Inside a sealed boat switch this part turns the rocker's swing into motion of a sprung plunger, and keeps water out on the way. Datum: pivot axis, z outwards.

- Swings ±9° (±11° with play) on a 2 mm pin along x, which it must grip; the pin's ridges measure 2.15 mm.
- Seals at every angle in an O-ring, 8 x 1.5, in an 11 mm seat whose floor is at z = −3.5.
- Above: fixed ears 10.5 mm apart; the rocker's 6.8 mm square spigot reaches down to z = 1.8.
- Passes a 9 mm hole between z = −3.5 and −5.1.
- Guides a 4.4 mm plunger, top at z = −10.2, and a 4 mm spring, 8 mm long at rest, 16 N at most.
- Retains the plunger by two barbs, 1.2 mm wide and 5.3 mm across, undersides at z = −11.4; it needs 1.5 mm of travel each way.
- Below z = −14.7, the seesaw that the plunger's roller tips leaves 7.4 mm; from z = −17.6 down, the fixed prongs that it hangs on leave only 6.2 mm.

The seal settles the shape. A ball of 10 mm centred on the pivot keeps the same 0.26 mm squeeze on the O-ring however far the stem swings. The material is acetal, which slides well on both ring and plunger. The mould parts at the ball's equator, above the band on which the ring seals.

The head, 10.1 mm wide, runs between the ears with 0.2 mm a side. Its 7 mm socket takes the spigot. A solid web of 4 mm between socket and bore carries the pin hole, 1.94 mm across, so that the ridges bite.

The shank tapers from 6.8 to 6.4 mm and ends at z = −17. Its 4.7 mm bore stops at z = −2.2, where the spring seats. Two windows, 1.4 x 4.2 mm, give the barbs 1.5 mm of free travel each way. Slides core them together with the pin hole.

The model, in FreeCAD:

```python
"""Stem. z = 0 is the pivot, and the centre of the ball that the O-ring seals on."""

from math import cos, radians, tan
import FreeCAD as App
import Part
from FreeCAD import Vector

DRAFT = 1
LONG_DRAFT = 0.6
ROOT_R = 0.5
PLAY = 0.2  # across a moulded seat
PIN_D = 2
PIN_IN_STEM = PIN_D - 0.06
SWING, TIP = 9, 12  # degrees of rocker and seesaw to either side
ARM = 17.6
BALL_D, HEAD_H, SOCKET, SOCKET_Z = 10, 5.4, 7, 1.8
STEM_D, STEM_L, BORE_D, BORE_END = 6.8, 17, 4.7, 2.2  # plunger, roller and ball run in contact grease
PLUNGER_L = 9.5
PLUNGER_IN = 1.5
PLUNGER_OUT = 1.5
CATCH_W = 1.2
CATCH_Z = 8.3
ROLLER_D = 4
DROP = 3.2
REACH = (ARM * cos(radians(TIP)) + DROP - ROLLER_D / 2) / cos(radians(SWING + TIP))  # pivot to the roller's axle


def rounded_rect(w, l, z, r):
    """The outline of a rectangle w x l at z, with corners of radius r."""
    x, y = w / 2 - r, l / 2 - r
    centres = [(x, y), (-x, y), (-x, -y), (x, -y)]
    arcs = [
        Part.makeCircle(r, Vector(cx, cy, z), Vector(0, 0, 1), 90 * i, 90 * (i + 1))
        for i, (cx, cy) in enumerate(centres)
    ]
    edges = []
    for arc, following in zip(arcs, arcs[1:] + arcs[:1]):
        edges += [arc, Part.makeLine(arc.Vertexes[-1].Point, following.Vertexes[0].Point)]
    return Part.Wire(edges)


def pad(w, l, z0, z1, r, draft):
    """A rectangle w x l at z0, extruded to z1 and narrowing that way by the draft."""
    inset = abs(z1 - z0) * tan(radians(draft))
    start = rounded_rect(w, l, z0, r)
    end = rounded_rect(w - 2 * inset, l - 2 * inset, z1, r - inset)
    return Part.makeLoft([start, end], True, True)


def boss(d, z0, z1, draft):
    """A circle at z0, extruded to z1 and narrowing that way by the draft."""
    h = abs(z1 - z0)
    return Part.makeCone(d / 2, d / 2 - h * tan(radians(draft)), h, Vector(0, 0, z0), Vector(0, 0, z1 - z0))


STEM_WINDOW_H = PLUNGER_OUT + PLUNGER_L - CATCH_Z + PLUNGER_IN
STEM_WINDOW_Z = CATCH_Z - REACH - PLUNGER_OUT + STEM_WINDOW_H / 2

ball = Part.makeSphere(BALL_D / 2, Vector(0, 0, 0), Vector(0, 0, 1), -90, 0, 360)
head = pad(BALL_D + 0.1, BALL_D + 0.1, 0, HEAD_H, r=2, draft=DRAFT)
stem = ball.multiFuse([head, boss(STEM_D, 0, -STEM_L, draft=LONG_DRAFT)]).removeSplitter()

# the root, where the stem leaves the ball
root = [
    e for e in stem.Edges
    if e.BoundBox.ZMin > -BALL_D / 2 and e.BoundBox.ZMax < -BALL_D / 2 + 1.5
]
stem = stem.makeFillet(ROOT_R, root)
stem = stem.cut(pad(SOCKET, SOCKET, HEAD_H, SOCKET_Z, r=1.2, draft=LONG_DRAFT))
stem = stem.cut(boss(BORE_D, -STEM_L, -BORE_END, draft=LONG_DRAFT))

pin_hole = Part.makeCylinder(PIN_IN_STEM / 2, 2 * BALL_D, Vector(-BALL_D, 0, 0), Vector(1, 0, 0))
windows = Part.makeBox(  # windows for the plunger's barbs
    2 * BALL_D,
    CATCH_W + PLAY,
    STEM_WINDOW_H,
    Vector(-BALL_D, -(CATCH_W + PLAY) / 2, STEM_WINDOW_Z - STEM_WINDOW_H / 2),
)

result = stem.cut(pin_hole).cut(windows).removeSplitter()
Part.show(result)
```
